We need a block that holds one motor and one rotor shaft of a toy aircraft at a fixed gear distance. Datum: the rotor axis, with z = 0 on the tops of the shell's posts and x outward.

Two posts at (3.1, ±9.5) have 2.05 mm holes, 3.5 deep. A third at x −21.2 takes a 1.4 mm tapping screw. The upper shell's underside is at z +3.9, with a 7 mm hole round the rotor axis. Below z = 0 there is an opening of radius 7.5 at x 0 and 6.7 at x −11.6.

The shaft runs in two bronze bushes, 4 mm outside and 3 long, with outer faces at +4.6 and −9.8. The motor is 7 × 21 mm, upright at x −11.08, its top at +2.7; it enters from below with a 4.2 mm pinion fitted. The can may reach 80 °C, in damp air.

Thrust is 0.55 N upward, rotor torque 6.3 mN m. 400,000 a year.

The gear distance must survive heat and damp, so one moulding holds both axes, and I choose acetal, which hardly takes up water. It is injection moulded, with the motor's socket and the lower bush's seat cored from the same half.

The bush seats are 3.92 mm for a 4 mm bush. Held within 0.035 each way, they grip by 0.045 to 0.115 mm. The tube round them is 5.6 to 5.9 mm outside.

The motor slides up to a lip with a 5 mm hole, which lets the pinion through. Four ribs, 6.9 mm across, grip the can. The gaps between them are only 0.1 to 0.2 mm wide and the lip shuts them, so no air flows there: air cools the can only on the 11.3 mm below the socket. A 1 mm web joins socket and tube.

An open ring with 0.8 mm spokes carries this to two 1.8 mm pegs, and a tab takes the one screw. Thrust would lift the pegs out of their holes, so above each stands a post that bears on the upper shell at +3.9.

The model, in FreeCAD:

```python
"""Carrier. Heights are above the floor under the aircraft: the brief's z = 0 is DECK, 51.5 here."""

import math
import FreeCAD as App
import Part
from FreeCAD import Vector

DRAFT = 0.75
SHELL_WALL = 0.8
DISH_FLOOR = 56.2
CLEAR = 1.6
BOSS = 3.2
LUG = 1
LEAD_IN = 0.4
MODULE = 0.4
GEAR_TEETH = 47
PINION_TEETH = 8
GEAR_SHIFT = -0.3
PINION_SHIFT = 0.45
MESH = MODULE * ((GEAR_TEETH + PINION_TEETH) / 2 + GEAR_SHIFT + PINION_SHIFT) + 0.02
PINION_D = 4.2
MOTOR_D = 7
MOTOR_Z = 54.2
MOTOR_GRIP = 0.1
BUSH_D = 4
BUSH_L = 3
BUSH_GRIP = 0.08
BUSH_SPAN, BUSH_SPARE = 14.4, 0.3  # the upper bush is seated, and the lower is pressed to this length over both within 0.03
DECK, TUBE_D, TUBE_Z, SOCKET_D, SOCKET_Z, RING_R, TAB_X = 51.5, 5.6, (42, 56), 9, (44.5, 55), 10.4, -21.2  # carrier
BUSH_TOP = DISH_FLOOR - 0.1  # the rotor floats within its end play
BUSH_Z = (BUSH_TOP - BUSH_SPAN, BUSH_TOP - BUSH_L)
POST_R = 10
POST_ANGLE = 72
PEG = 1.8
POSTS = [(POST_R * math.cos(math.radians(POST_ANGLE)), s * POST_R * math.sin(math.radians(POST_ANGLE))) for s in (1, -1)]
Z = Vector(0, 0, 1)


def boss(d, root, tip, draft=DRAFT, at=(0, 0)):
    """A drafted boss, pin or hole along z, d across at its tip."""
    base = Vector(at[0], at[1], min(root, tip))
    height = abs(tip - root)
    if not draft:
        return Part.makeCylinder(d / 2, height, base)
    radii = (d / 2 + height * math.tan(math.radians(draft)), d / 2)
    if tip < root:
        radii = radii[::-1]
    return Part.makeCone(radii[0], radii[1], height, base)


def bore(d, z0, z1, at=(0, 0)):
    return boss(d, z0, z1, 0, at)


def peg(d, root, tip, draft=DRAFT, at=(0, 0)):
    """A drafted pin along z, with a lead-in."""
    neck = tip - math.copysign(LEAD_IN, tip - root)
    return [
        boss(d, root, neck, draft, at),
        boss(d - 2 * LEAD_IN * math.tan(math.radians(35)), neck, tip, 35, at),
    ]


top, rib = DECK + 2, 0.8
motor = (-MESH, 0)

ring = boss(2 * RING_R, DECK, top, 0).cut(bore(2 * (RING_R - rib), DECK, top))
solids = []
for a in (0, POST_ANGLE, -POST_ANGLE):
    arm = Part.makeBox(RING_R - rib / 2, rib, top - DECK, Vector(0, -rib / 2, DECK))
    solids.append(arm.rotated(Vector(0, 0, 0), Z, a))
for post in POSTS:
    solids.append(boss(BOSS, DECK, DECK + LUG, 0, post))
    solids += peg(PEG, DECK, DECK - 3, 1, post)
    # The thrust lifts these two posts against the upper shell's dish
    solids.append(boss(2.2, DECK, DISH_FLOOR - SHELL_WALL, at=post))

# Bearing tube, motor socket and the web between them
solids.append(boss(TUBE_D, DECK, TUBE_Z[0], 0.5))
solids += peg(TUBE_D + 0.2, DECK, TUBE_Z[1], 0.5)
section = []
for z in (SOCKET_Z[0] + 1, DECK, top):
    section.append((0.5 - abs(z - DECK) * math.tan(math.radians(DRAFT)), z))
points = [Vector(-MESH, y, z) for y, z in section] + [Vector(-MESH, -y, z) for y, z in reversed(section)]
web = Part.Face(Part.makePolygon(points + points[:1])).extrude(Vector(MESH, 0, 0))
solids.append(web)
solids.append(boss(SOCKET_D - 0.2, DECK, SOCKET_Z[0], 0.5, motor))
solids.append(boss(SOCKET_D, DECK, SOCKET_Z[1], 0.5, motor))
tab = Part.makeBox(-MESH - (TAB_X - 1.8), 3.6, LUG, Vector(TAB_X - 1.8, -1.8, DECK))
tab = tab.makeFillet(1.6, [e for e in tab.Edges if e.BoundBox.ZLength > LUG / 2])
solids.append(tab)
carrier = ring.multiFuse(solids).removeSplitter()

holes = [
    bore(CLEAR, DECK, top, (TAB_X, 0)),
    boss(MOTOR_D + 0.2, SOCKET_Z[0], MOTOR_Z, 0.5, motor),
    bore(PINION_D + 0.8, MOTOR_Z, SOCKET_Z[1], motor),
]
for end, seat, way in ((TUBE_Z[0], BUSH_Z[0] + BUSH_L + BUSH_SPARE, 1), (TUBE_Z[1], BUSH_Z[1], -1)):
    holes.append(bore(BUSH_D - BUSH_GRIP, end, seat))
    holes.append(boss(BUSH_D - BUSH_GRIP, end, end + 0.3 * way, 30))
    holes.append(boss(2.8, seat, DECK, 0.5))
for hole in holes:
    carrier = carrier.cut(hole)

# Four straight ribs grip the motor
grips = []
for a in (45, 135, 225, 315):
    z0 = SOCKET_Z[0] + 0.7
    grip = Part.makeBox(0.5, 1, MOTOR_Z - z0, Vector((MOTOR_D - MOTOR_GRIP) / 2, -0.5, z0))
    grips.append(grip.rotated(Vector(0, 0, 0), Z, a).translated(Vector(-MESH, 0, 0)))

result = carrier.multiFuse(grips).removeSplitter()
Part.show(result)
```
